A 167 g quadcopter needs 60,000 of these a year: the arm that carries its rear right rotor and folds by hand through 121.3 degrees. X runs from the pivot to the rotor, Y to the left of that, and z = 0 is 6.15 mm above the floor. The body gives a post 4.1 mm across at its tip, tapering 0.55 degrees, between faces at z 3.35 and 9.85. A plunger nose, 0.9 mm high with 40 degree flanks and a 0.5 mm tip, presses the arm's end with 16 N at -149 degrees when open and 89.7 degrees when folded. The body stops the open arm's back near (6.5, -11.6); the folded arm stops with its motor pod against the cheek of the camera's mount. The motor sits at (78.5, -6.5), z 6.7: base 12.6 mm across and 2.1 thick, spigot 5 mm, three M1.6 x 4 screws on a 9 mm circle. Its three 0.7 mm leads run hidden into the body. A cover closes the underside with 1.4 mm screws at (13.5, -6.5), (55.5, -6.5), (75.5, -11.5) and (75.5, -1.5); its foot, centred at (84.65, -6.5), carries this corner of the craft on the ground. Thrust reaches 0.73 N; crashes are worse.

Full thrust makes only 0.73 x 79 = 58 N mm at the pivot, so knocks set the section. PC-ABS is tough and moulds well. The arm is a channel open underneath, which hides the leads and draws straight off its core.

The beam is 10.3 mm wide and 10.6 high. At the pivot it must drop to 6.4 mm, leaving 0.05 mm at each body face. That shallow root takes the greatest moment, so its side walls are 2 mm and thin to 1 mm at the motor.

The eye is about 12 mm across, and its bore follows the post's taper with 0.1 mm of play. Two notches match the plunger's nose. Each lies 1.5 degrees past its end position, so the flank keeps pressing the arm against its stop. A curved slot in the eye's roof lets the leads out beside the post.

The motor's seat is 2 mm thick, which leaves 2 mm of each screw in the base.

The part in FreeCAD (millimetres):

```python
"""Rear right arm."""

import math
import FreeCAD as App
import Part
from FreeCAD import Vector

THIN = 1.0  # walls of the pod and of the beam's outer end, and ribs
DRAFT = 0.7  # bosses, ribs and notches
CLOSE_FIT = 0.1
LEAD_IN, NEST = 0.3, 1  # chamfer of pins and bores; how far a post enters its mate
SMALL_PILOT = 1.1
BOSS = 3.3  # takes a small screw
REAR_LENGTH = 78.5
REAR_OPEN = 31  # behind the cross axis
REAR_FOLD = 121.3  # until the pod lies against the tail or the cheek
OFFSET, BEAM_W, BEAM_H = 6.5, 10.3, 10.6  # the beam passes beside its pivot
ROOT_Z0, ROOT_Z1 = 3.4, 9.8
ARM_DRAFT, ARM_EDGE = 1, 0.8
CREST = 80  # angle at which the rounding of the root's rim runs out into the top
RAMP_X, RAMP_RUN, RAMP_SKEW = 26, 6, 0.9
EYE_R, EYE_ROOM_R, SLEEVE_R, POST_D = 6.1, 4.5, 3.2, 4.1  # the hinge inside the shoulder
ROOT_WALL, ROOT_ROOF = 2, 1.4  # the root is shallow and takes the greatest moment; the sides thin out from there
STOP_X = 6.5  # where the shell meets the back of an open rear arm
KNUCKLE = (7.5, 128)  # X at which the back starts to curve, and the angle at which it meets the eye
FLARE = (15, 304, 320)  # X at which the neck widens, and the angles at which it meets the eye outside and inside
LEAD_SLOT, LEAD_R = (185, 240), 3.8  # angles and radius at which the leads leave the eye
POD_R, POD_H, POD_FLOOR, POD_EDGE = 9.5, 9.3, 6.7, 0.5
MOTOR_SEAT = 2  # the pod's floor is this thick under the motor's screws
POD_SCREW = (-3, 5)
ROOT_SCREW_X, BEAM_SCREW_FROM_MOTOR, CUP_H = 13.5, 23, 2.2
NOTCH_DEPTH, NOSE_TIP, NOSE_H, RAMP_ANGLE = 0.65, 0.5, 0.9, 40
NOTCH_LEAD = 1.5  # degrees by which a notch lies past the stop, so that one flank presses the arm home
NOTCH_FLOOR = EYE_R - ROOT_Z0 * math.tan(math.radians(ARM_DRAFT)) - NOTCH_DEPTH
TUBE_D = 5
BASE_R = 6.3
MOTOR_PCD = 9
MOTOR_HOLES = [(MOTOR_PCD / 2 * math.cos(math.radians(a)), MOTOR_PCD / 2 * math.sin(math.radians(a))) for a in (60, 180, 300)]
UP = Vector(0, 0, 1)


def polar(r, angle, centre=(0, 0)):
    return (centre[0] + r * math.cos(math.radians(angle)), centre[1] + r * math.sin(math.radians(angle)))


def slope(angle):
    return math.tan(math.radians(angle))


def rect(x0, x1, y0, y1):
    return [(x0, y0), (x1, y0), (x1, y1), (x0, y1)]


def grown(points, by):
    """A counterclockwise polygon with each side moved outward."""
    sides = [Vector(*b, 0) - Vector(*a, 0) for a, b in zip(points, [*points[1:], points[0]])]
    normals = [Vector(s.y, -s.x, 0).normalize() for s in sides]
    corners = [Vector(*p, 0) + (m + n) * (by / (1 + m.dot(n))) for p, m, n in zip(points, [normals[-1], *normals], normals)]
    return [(c.x, c.y) for c in corners]


def polygon_face(points):
    corners = [Vector(*p) for p in points]
    return Part.Face(Part.makePolygon(corners + [corners[0]]))


def frustum(low, high):
    """The solid between two polygons whose sides are parallel."""
    walls = [(low[k - 1], low[k], high[k], high[k - 1]) for k in range(len(low))]
    return Part.makeSolid(Part.makeShell([polygon_face(corners) for corners in (low, high, *walls)]))


def block(points, z0, z1, lean=0.0, at=None):
    """A prism whose sides lean inward going up; the outline is true at height `at`."""
    at = z0 if at is None else at
    return frustum(*([(x, y, z) for x, y in grown(points, -(z - at) * slope(lean))] for z in (z0, z1)))


def rib(points, root, tip):
    """A drafted rib that has the given outline at its tip."""
    return block(points, root, tip, math.copysign(DRAFT, tip - root), at=tip)


def peg(point, root, tip, d, draft=DRAFT):
    """A drafted boss or core pin with diameter d at its tip."""
    height = abs(tip - root)
    seat, way = Vector(*point, root), Vector(0, 0, math.copysign(1, tip - root))
    if not draft:
        return Part.makeCylinder(d / 2, height, seat, way)
    return Part.makeCone(d / 2 + height * slope(draft), d / 2, height, seat, way)


def hole(point, z0, z1, d):
    return peg(point, z0, z1, d, 0)


def funnel(point, mouth, way, d):
    """The lead-in of a bore that runs up (way 1) or down from its mouth."""
    return peg(point, mouth - way * 0.1, mouth + way * (LEAD_IN + 0.1), d - 0.2, 45)


def nose_outline(floor, height):
    """The detent's wedge, pointing to -x with its tip at x = floor."""
    half = NOSE_TIP / 2 + height / slope(RAMP_ANGLE)
    return [(floor, -NOSE_TIP / 2), (floor + height, -half), (floor + height, half), (floor, NOSE_TIP / 2)]


def under_ramp(low, high, shift=0.0):
    """All below a face that is `high` at the root and `low` along the beam, with a skewed ramp between."""
    x = RAMP_X + shift + RAMP_SKEW * (OFFSET + 30)
    profile = [(-90, high), (x - RAMP_RUN, high), (x, low), (230, low), (230, -70), (-90, -70)]
    return polygon_face([(u, -30, z) for u, z in profile]).extrude(Vector(-RAMP_SKEW * 80, 80, 0))


def tangent_radius(start, end):
    """Radius of the arc that leaves start along -x and curves down to end."""
    return ((end[0] - start[0]) ** 2 + (end[1] - start[1]) ** 2) / (2 * (start[1] - end[1]))


def arm_prism(length, walls, eye_r, top=12, rim=0.0):
    """walls: how far it lies inside the skin at the root and at the pod; rim: radius of the upper edge."""
    # the outline is laid out at z = -1 and draws in from there
    root, end = (BEAM_W / 2 - wall + slope(ARM_DRAFT) for wall in walls)
    eye_r += slope(ARM_DRAFT)
    base = -0.5

    # the wall's section, as distances inward from the outline and heights
    skin = [(0.5 * slope(ARM_DRAFT), base)]
    if rim:
        z = top - rim * math.sin(math.radians(CREST))
        inset = (z + 1) * slope(ARM_DRAFT) + rim / math.cos(math.radians(ARM_DRAFT))
        skin += [(inset - rim * math.cos(math.radians(a)), z + rim * math.sin(math.radians(a))) for a in (ARM_DRAFT, 45, CREST)]
    else:
        skin.append(((top + 1) * slope(ARM_DRAFT), top))

    def section(at, edge, way, core):
        """The face between the wall and a vertical line at core."""
        points = [at(edge + way * inset, z) for inset, z in skin]
        edges = Part.makePolygon([points[-1], at(core, top), at(core, base), points[0], points[1]]).Edges
        if rim:
            edges.append(Part.Arc(*points[1:]).toShape())
        return Part.Face(Part.Wire(edges))

    def turned(centre, r, way=-1, start=0, stop=360):
        """A sector of a round body that narrows (way -1) or widens going up."""
        face = section(lambda s, z: Vector(centre[0] + s, centre[1], z), r, way, 0)
        axis = Vector(*centre, 0)
        return face.revolve(axis, UP, stop - start).rotated(axis, UP, start)

    neck, knuckle = (FLARE[0], OFFSET - root), (KNUCKLE[0], OFFSET + root)
    corner = polar(eye_r, KNUCKLE[1])
    flare = polar(eye_r, FLARE[2] if walls[0] > THIN else FLARE[1])
    back_r, flare_r = tangent_radius(knuckle, corner), tangent_radius(neck, flare)
    back_centre = (knuckle[0], knuckle[1] - back_r)
    flare_centre = (neck[0], neck[1] - flare_r)
    back_end = math.degrees(math.atan2(corner[1] - back_centre[1], corner[0] - back_centre[0]))
    eye_end = 360 + math.degrees(math.atan2(flare_centre[1], flare_centre[0]))

    # the shoulder: a web between the back and the eye, hollowed by the flare
    web = [corner, (0, 0), flare_centre, (neck[0], OFFSET), (knuckle[0], OFFSET), back_centre]
    shoulder = polygon_face([(x, y, base) for x, y in web]).extrude(Vector(0, 0, top - base))
    shoulder = shoulder.cut(turned(corner, 0, 1))
    shoulder = shoulder.fuse([turned(back_centre, back_r, -1, 90, back_end), turned((0, 0), eye_r, -1, KNUCKLE[1], eye_end)])
    shoulder = shoulder.cut(turned(flare_centre, flare_r, 1))

    # the two halves of the beam
    spread = end - root
    upper = section(lambda s, z: Vector(knuckle[0], s, z), knuckle[1], -1, OFFSET - spread)
    lower = section(lambda s, z: Vector(neck[0], s, z), neck[1], 1, OFFSET + spread)
    upper = upper.extrude(Vector(length - knuckle[0], spread, 0))
    lower = lower.extrude(Vector(length - neck[0], -spread, 0))
    return shoulder.fuse([upper, lower]).removeSplitter()


def arm_room(length):
    """The hollow of an arm, open underneath."""
    pod = (length, OFFSET)
    room = arm_prism(length, (ROOT_WALL, THIN), EYE_ROOM_R)
    room = room.common(under_ramp(BEAM_H - THIN, ROOT_Z1 - ROOT_ROOF, 3))
    room = room.cut(peg(pod, 13, POD_FLOOR - THIN, 2 * (POD_R - 1.2 + THIN * 1.6), 8))
    return room.fuse(peg(pod, -1, POD_FLOOR - THIN, 2 * (POD_R - 0.1 - THIN), ARM_DRAFT))


def spoke(centre, angle, r0, r1, root, tip, width=THIN):
    """A rib that runs outward from a centre."""
    return rib(rect(r0, r1, -width / 2, width / 2), root, tip).rotated(Vector(0, 0, 0), UP, angle).translated(Vector(*centre, 0))


def cover_screws(length):
    """Places of an arm cover's screws, and the height of its underside there."""
    return [((ROOT_SCREW_X, OFFSET), ROOT_Z0), ((length - BEAM_SCREW_FROM_MOTOR, OFFSET), 0), *(((length + POD_SCREW[0], OFFSET + s * POD_SCREW[1]), 0) for s in (1, -1))]


def arc(a, b, c, z):
    return Part.Arc(Vector(*a, z), Vector(*b, z), Vector(*c, z)).toShape()


def lead_slot(z, height, width=1.0):
    """The curved slot for the leads."""
    a0, a1 = LEAD_SLOT
    inner, outer = LEAD_R - width / 2, LEAD_R + width / 2
    wire = Part.Wire([
        arc(polar(outer, a0), polar(outer, (a0 + a1) / 2), polar(outer, a1), z),
        arc(polar(outer, a1), polar(width / 2, a1 + 90, polar(LEAD_R, a1)), polar(inner, a1), z),
        arc(polar(inner, a1), polar(inner, (a0 + a1) / 2), polar(inner, a0), z),
        arc(polar(inner, a0), polar(width / 2, a0 - 90, polar(LEAD_R, a0)), polar(outer, a0), z),
    ])
    return Part.Face(wire).extrude(Vector(0, 0, height))


def straight_slot(centre, length, width, z, height):
    """A slot that is long in y."""
    x, y = centre
    r, half = width / 2, (length - width) / 2
    wire = Part.Wire([
        Part.LineSegment(Vector(x + r, y - half, z), Vector(x + r, y + half, z)).toShape(),
        arc((x + r, y + half), (x, y + half + r), (x - r, y + half), z),
        Part.LineSegment(Vector(x - r, y + half, z), Vector(x - r, y - half, z)).toShape(),
        arc((x - r, y - half), (x, y - half - r), (x + r, y - half), z),
    ])
    return Part.Face(wire).extrude(Vector(0, 0, height))


def arm(length, angle, fold):
    pod = (length, OFFSET)
    piece = arm_prism(length, (0, 0), EYE_R, ROOT_Z1, ARM_EDGE - 0.3)
    beam = polygon_face([(FLARE[0] + 1, OFFSET + s * (BEAM_W / 2 - z * slope(ARM_DRAFT)), z) for s, z in ((-1, 5), (1, 5), (1, BEAM_H), (-1, BEAM_H))])
    beam = beam.extrude(Vector(length - FLARE[0] - 1, 0, 0))
    beam = beam.makeFillet(ARM_EDGE, [e for e in beam.Edges if e.BoundBox.ZMin > BEAM_H - 0.01 and e.BoundBox.XLength > 1])
    piece = piece.fuse(beam.common(under_ramp(BEAM_H + 0.4, ROOT_Z1 - 0.7))).removeSplitter()
    piece = piece.cut(peg(pod, BEAM_H + 1, POD_H, 2 * POD_R - 0.7, 25))
    barrel = peg(pod, -1, POD_H, 2 * POD_R - 0.3, ARM_DRAFT)
    barrel = barrel.makeFillet(POD_EDGE, [e for e in barrel.Edges if e.BoundBox.ZMin > POD_H - 0.01])
    piece = piece.fuse(barrel)
    piece = piece.cut(peg(pod, POD_H + 1, POD_FLOOR, 2 * (POD_R - 1.2), 0))
    piece = piece.cut(arm_room(length)).cut(under_ramp(0, ROOT_Z0)).removeSplitter()
    piece = piece.fuse(peg((0, 0), ROOT_Z1 - 0.5, ROOT_Z0, 2 * SLEEVE_R - 0.1, 0.5))
    spine = rib(rect(ROOT_SCREW_X, length - BEAM_SCREW_FROM_MOTOR, OFFSET - 0.45, OFFSET + 0.45), BEAM_H, ROOT_Z0 + CUP_H + 0.2)
    piece = piece.fuse(spine.common(under_ramp(BEAM_H - 0.5, ROOT_Z1 - 0.5, 3)))
    stop = Vector(STOP_X, OFFSET + BEAM_W / 2 - ROOT_WALL / 2, 0)  # ribs behind the stop and the notch, and ledges over the cover's foot
    piece = piece.fuse(spoke((0, 0), math.degrees(math.atan2(stop.y, stop.x)), SLEEVE_R - 0.5, stop.Length, ROOT_Z1 - 0.5, ROOT_Z0 + THIN + 0.1, ROOT_WALL + 0.6))
    piece = piece.fuse(spoke((0, 0), 180 - angle, SLEEVE_R - 0.5, EYE_ROOM_R + 0.4, ROOT_Z1 - 0.5, ROOT_Z0 + THIN))
    piece = piece.fuse([spoke(pod, a, POD_R - 2.3, POD_R - 0.6, POD_FLOOR - 0.5, CUP_H) for a in (-35, 35)])
    for point, z in cover_screws(length):
        roof = ROOT_Z1 if z else POD_FLOOR if point[1] != OFFSET else BEAM_H
        piece = piece.fuse(peg(point, roof - 0.5, z + CUP_H, BOSS))
        piece = piece.cut(hole(point, z, roof - 0.7, SMALL_PILOT))
    piece = piece.fuse(peg(pod, POD_FLOOR - 0.5, POD_FLOOR - MOTOR_SEAT, 2 * BASE_R, 5))
    piece = piece.cut(peg((0, 0), ROOT_Z0 - 1, ROOT_Z1 + NEST, POST_D + CLOSE_FIT, 0.55))
    piece = piece.cut(funnel((0, 0), ROOT_Z0, 1, POST_D + CLOSE_FIT + 0.14))
    notch = block(nose_outline(NOTCH_FLOOR, NOSE_H), ROOT_Z0 - 1, ROOT_Z1 + 1, -DRAFT, at=ROOT_Z0)
    piece = piece.cut([notch.rotated(Vector(0, 0, 0), UP, a) for a in (180 - angle - NOTCH_LEAD, 180 - angle + fold + NOTCH_LEAD)])
    piece = piece.cut(lead_slot(ROOT_Z1 - ROOT_ROOF - 0.2, ROOT_ROOF + 1.2))
    seat = POD_FLOOR - MOTOR_SEAT
    openings = [hole(pod, seat, POD_FLOOR, TUBE_D + 0.1)]
    openings += [hole((pod[0] + x, pod[1] + y), seat, POD_FLOOR, 1.8) for x, y in MOTOR_HOLES]
    openings.append(straight_slot((pod[0] - BASE_R - 0.9, pod[1]), 3.6, 1.4, seat, MOTOR_SEAT))
    return piece.cut(openings).removeSplitter()


result = arm(REAR_LENGTH, REAR_OPEN, REAR_FOLD).mirror(Vector(0, 0, 0), Vector(0, 1, 0))
Part.show(result)
```
